The belly door of a cargo drone must stay shut in flight with its actuators unpowered. Two latches on one shaft hold its free edge.

- Shaft: 9.525 mm diameter, turned by a servo of 4 N m peak.
- Keeper on the door: an 8 mm round sleeve. When shut, its axis is 26 mm straight below the shaft.
- The sleeve stands out 6 mm from the door arm that carries it, along the shaft.
- Turning the shaft by 50° must free the keeper; turning back must catch it.
- Suction and the door's weight load each latch with about 20 N, up or down.
- The load must not turn the shaft.
- Salt spray and rain.
- 60 a year.

The door may push the latch up or down, and neither may turn the shaft. The keeper therefore runs in a slot that is an arc about the shaft, at 26 mm radius. Any force across the slot points at the shaft and has no lever.

The slot is 8.2 mm wide, 0.2 mm over the keeper. It runs some 27° round from the keeper's seat and opens at one side. After the full 50° the metal below the slot stands over 11 mm to the side of the sleeve, so that turn frees the door. Nearly 6 mm of metal remains below it.

The latch is flat, so it is laser-cut from 4.76 mm 6061 plate, 1.2 mm less than the sleeve's length, so it can run clear of the door arm. The hub has a 9 mm radius round a 9.6 mm bore. A 2.5 mm cross pin, in a hole reamed 0.02 mm under, drives it. If one latch jams, 4 N m puts about 420 N on each end of the pin, or some 86 MPa of shear.

The model, in CadQuery:

```python
"""Door latch. Its slot is an arc about the shaft: it holds the door's free edge both ways, with no torque on the shaft.

The shaft runs along z through the origin, at half the plate's thickness; down is -y.
"""

import math

import cadquery as cq

PLATE = 4.76
PRESS = 0.02  # a pin's hole is reamed so much under
LATCH_R = 26
LATCH_TURN = 50
KEEPER_D = 8
KEEPER_PLAY = 0.2
DOOR_SHAFT_SEAT = 9.6
HUB_R, CROSS_PIN = 9, 2.5
CROSS_HOLE = CROSS_PIN - PRESS


def polar(r, degrees):
    """The point at radius r and this angle about the shaft."""
    a = math.radians(degrees)
    return r * math.cos(a), r * math.sin(a)


slot_r = (KEEPER_D + KEEPER_PLAY) / 2
inner, outer = LATCH_R - slot_r, LATCH_R + slot_r
start, middle, end = -90, -90 - LATCH_TURN / 2, -90 - LATCH_TURN
end_x, end_y = polar(LATCH_R, end)
tip_x, tip_y = polar(slot_r, end - 90)

slot = (
    cq.Workplane("XY")
    .moveTo(*polar(inner, start))
    .threePointArc(polar(inner, middle), polar(inner, end))
    .threePointArc((end_x + tip_x, end_y + tip_y), polar(outer, end))
    .threePointArc(polar(outer, middle), polar(outer, start))
    .threePointArc((slot_r, -LATCH_R), polar(inner, start))
    .close()
    .extrude(PLATE, both=True)
)

hub = cq.Workplane("XY").circle(HUB_R).extrude(PLATE / 2, both=True)
shaft_hole = cq.Workplane("XY").circle(DOOR_SHAFT_SEAT / 2).extrude(PLATE, both=True)
cross_hole = cq.Workplane("YZ").circle(CROSS_HOLE / 2).extrude(HUB_R + 1, both=True)

latch = (
    cq.Workplane("XY")
    .polyline([(-6, 0), (-12, -LATCH_R / 2), (-12, -LATCH_R - 10), (11, -LATCH_R - 10), (11, -LATCH_R / 2), (6, 0)])
    .close()
    .extrude(PLATE / 2, both=True)
    .cut(slot)
    .edges("|Z")
    .filter(lambda e: abs(e.Center().x) > 10)
    .fillet(3)
    .union(hub)
    .cut(shaft_hole)
    .cut(cross_hole)
)

result = latch
```
